Roof sections of a boat's sunshade are bolted together end to end at lap joints, and this is the half that sits on the end of a curved rim tube, 42 mm in diameter with a 3 mm wall. From the joint's middle, the tube ends 65 mm away on one side. The other half meets this one on an upright flat face, 1 mm outboard of the tube's axis, with its shoulder 55 mm from the middle on the far side. Its two M10 x 25 bolts come from outboard, 23 mm to each side of the middle, with their heads seated 10 mm above the face. Inboard must stay smooth. A load of 200 N pushes down on the rim 639 mm from the joint's middle, in salt spray. 2000 a year.

These bolts are fitted once, so they can run straight in aluminium if enough thread is engaged. They reach 15 mm below the face, 1.5 diameters. The thread is 18.2 mm deep and the drilling 20.5 mm, which leaves 1 mm of metal at the thinnest place and a smooth inboard side. The drilling must be finished with a flat bottom, as drawn: on its axis only 1.5 mm is left, and the point of an ordinary 118° drill, 2.6 mm long, would break through.

The tongue keeps 22 of the bar's 42 mm. At its root the load's lever is 584 mm, so 200 N makes 117 Nm and about 30 MPa. The upright face puts the full 42 mm height of the section against this bending.

It is turned and milled from 6061-T6 bar, to be welded to the tube. A 35.4 mm spigot, 20 mm long, enters the 36 mm bore, and a 2.5 mm bevel takes the weld nearly through the wall.

The tip stops 1 mm short of the other half's shoulder, so the flat faces meet first. A 2 mm chamfer on it steers the halves past each other when they are pushed together.

The model, in FreeCAD:

```python
"""Bow tongue."""

import FreeCAD as App
import Part
from FreeCAD import Vector

TUBE_D = 42
TUBE_WALL = 3
TUBE_R = TUBE_D / 2
SPIGOT, SPIGOT_PLAY = 20, 0.6  # length in the tube, and play in a raw bore next to a bend
ROOT_FACE = 0.5  # what the weld bevel leaves of a shoulder under the wall; the bead that fills the bevel is left out
CHAMFER = 0.8
ROOF_LAP = 110
ROOF_HOLES = (-23, 23)
SHOULDER = 10
TIP_GAP, LEAD_IN = 1, 2  # the lead-in steers two tongues past each other when they meet end on
FLAT = 1  # the flats lie off the axis, which gives the blind threads more depth
M10 = dict(tap=10, core=8.5, tapped=18.2, drilled=20.5)  # ISO 4762, depths


def spigot_sizes(wall):
    """The diameter that goes into a tube of this wall, and the bevel that lets the weld reach its root."""
    return TUBE_D - 2 * wall - SPIGOT_PLAY, wall - ROOT_FACE


ROOF_TAPPED = dict(lap=ROOF_LAP, holes=ROOF_HOLES, bolt=M10, wall=TUBE_WALL, gap=TIP_GAP)


def tongue(lap, holes, bolt, wall, gap):
    """Half of a lap joint. The origin is the lap's middle, the spigot points to -z, and the bolts come from +y."""
    root, tip = -lap / 2 - SHOULDER, lap / 2 - gap
    spigot, bevel = spigot_sizes(wall)
    end = root - SPIGOT
    body = Part.makeCylinder(TUBE_R, tip - root - bevel, Vector(0, 0, root + bevel))
    body_bevel = Part.makeCone(TUBE_R - bevel, TUBE_R, bevel, Vector(0, 0, root))
    plug = Part.makeCylinder(spigot / 2, SPIGOT - CHAMFER, Vector(0, 0, end + CHAMFER))
    plug_chamfer = Part.makeCone(spigot / 2 - CHAMFER, spigot / 2, CHAMFER, Vector(0, 0, end))

    # the other half's room, with the lead-in at the tip
    outline = Part.makePolygon([
        Vector(-TUBE_D, FLAT, -lap / 2),
        Vector(-TUBE_D, TUBE_D, -lap / 2),
        Vector(-TUBE_D, TUBE_D, tip + 1),
        Vector(-TUBE_D, FLAT - LEAD_IN - 1, tip + 1),
        Vector(-TUBE_D, FLAT, tip - LEAD_IN),
        Vector(-TUBE_D, FLAT, -lap / 2),
    ])
    other_half = Part.Face(outline).extrude(Vector(2 * TUBE_D, 0, 0))
    half = body.multiFuse([body_bevel, plug, plug_chamfer]).cut(other_half)

    for z in holes:
        start, inward = Vector(0, FLAT, z), Vector(0, -1, 0)
        half = half.cut(Part.makeCylinder(bolt["tap"] / 2, bolt["tapped"], start, inward))
        half = half.cut(Part.makeCylinder(bolt["core"] / 2, bolt["drilled"], start, inward))
    return half.removeSplitter()


result = tongue(**ROOF_TAPPED)
Part.show(result)
```
